Two winding keys per clock each need a hub that joins a folding wire bow to the winding arbor: 40,000 hubs a year.

Take the hub's seat on the arbor as zero and measure outwards. The arbor has a right-hand M2.5 thread from 0.3 to 3.1 mm, and winding is clockwise. The clock's cover has its outer face at 1.6 mm, with a 5.2 mm hole round the arbor. The bow is 1.3 mm spring wire. Its two tips point at each other on a cross axis at 4.6 mm, with 2.6 mm between their ends, and they spring inwards. The bow must swing from one side to the other and stay where it is put.

A strong hand may apply 0.25 N m once the spring is fully wound. The key must come off by hand for repair.

Winding tightens a right-hand thread, so the hub simply screws on and comes off when turned backward. I turn it from free-cutting brass C360 bar, then tumble and lacquer it.

A 4.6 mm diameter leaves 0.3 mm all round in the cover and about 1 mm of wall outside the thread. The hub is 6.1 mm long. The M2.5 thread is tapped 3.8 mm deep, past the arbor's end, so the hub tightens on its seat and not on the bottom of its bore.

The bow's tips enter two 1.4 mm cross holes, each 1 mm deep. The holes are blind: the sprung tips press on their floors, and that friction holds the bow at any angle. About 0.27 mm of brass remains between each floor and the tapping drill's bore. Under 0.25 N m the tips pry in short holes, so this is the place to test.

The model, in CadQuery:

```python
"""Key hub. Z is measured outwards from the inside of the clock's front plate; the hub's seat is at z = 12.4."""

import cadquery as cq

BOW_Z = 17
BOW_TIP = 1.3
HUB_D = 4.6
BOW_HOLE = 1.4
PLATE_T = 1
GAP = 10
SHAKE = 0.1
BACK = GAP + PLATE_T
RATCHET_T = 0.8
KEY_THREAD = 2.5
KEY_TAPPED = 16.2
CLIP_T = 0.5
KEY_Z = BACK + RATCHET_T + SHAKE

hub = (
    cq.Workplane("XY", origin=(0, 0, KEY_Z + CLIP_T))
    .circle(HUB_D / 2)
    .extrude(18.5 - KEY_Z - CLIP_T)
    .faces(">Z")
    .edges()
    .chamfer(0.2)
)

# M2.5
thread = (
    cq.Workplane("XZ")
    .polyline([
        (0, KEY_Z),
        (KEY_THREAD / 2, KEY_Z),
        (KEY_THREAD / 2, KEY_TAPPED),
        (2.05 / 2, KEY_TAPPED),
        (2.05 / 2, 16.9),
        (0, 17.5),
    ])
    .close()
    .revolve(360, (0, 0), (0, 1))
)

# blind: the bow's tips press on their floors
bow_holes = (
    cq.Workplane("YZ", origin=(BOW_TIP, 0, BOW_Z))
    .circle(BOW_HOLE / 2)
    .extrude(HUB_D - BOW_TIP)
    .mirror("YZ", union=True)
)

result = hub.cut(thread).cut(bow_holes)
```
